Rolls of stretch film stand upright on a fixed steel post and must turn freely as film is drawn off. The mandrel goes between post and roll.

Datum: the post's lower collar.
- Post: 24.8 mm diameter, 210 high above a collar 60 across.
- Film roll: cardboard core 76 inside, 500 long, 224 outside, about 16 kg.
- The roll's lower end must stand 10 above the collar.
- Side pull: no more than 85 N, at half the roll's height.
- An operator drops rolls on from above, by hand, several times a shift.
- No oil or grease may reach the film.
- Make 120 a year.

No grease is allowed, so the mandrel itself must be the bearing. Acetal runs dry on steel and is easily turned from thick-walled tube. At 120 a year a mould would not pay.

The bore is 25, which leaves 0.2 on the post. The lower face runs on the collar. With friction of about 0.2, 157 N × 0.2 × 22 mm is 0.7 N m, or some 6 N at the full roll's rim. That is a light drag which keeps the roll from running on.

A flange 100 across and 10 thick carries the core's end at the height asked. Above it the body is 75.5, so the core slips on with 0.5 to spare. It reaches 200 in all and guides the lowest 184 of the core, enough to hold the roll upright against the side pull. A 6 mm chamfer on top leads the core on.

CAD program (FreeCAD, mm):

```python
"""Film mandrel."""

import FreeCAD as App
import Part
from FreeCAD import Vector

FILM_CORE = 76
FILM_POST = 25
MANDREL_L = 200


def rims(shape, diameter, z):
    """Circular edges of the given diameter at height z."""
    return [
        e for e in shape.Edges
        if isinstance(e.Curve, Part.Circle)
        and abs(e.Curve.Radius - diameter / 2) < 1e-4
        and abs(e.Curve.Center.z - z) < 1e-4
    ]


flange = Part.makeCylinder(100 / 2, 10)
core = Part.makeCylinder((FILM_CORE - 0.5) / 2, MANDREL_L)
bore = Part.makeCylinder(FILM_POST / 2, MANDREL_L + 2, Vector(0, 0, -1))
mandrel = flange.fuse(core).cut(bore).removeSplitter()

mandrel = mandrel.makeChamfer(
    1,
    rims(mandrel, FILM_POST, 0)
    + rims(mandrel, 100, 0)
    + rims(mandrel, 100, 10)
    + rims(mandrel, FILM_POST, MANDREL_L),
)
mandrel = mandrel.makeChamfer(6, rims(mandrel, FILM_CORE - 0.5, MANDREL_L))

result = mandrel
Part.show(result)
```
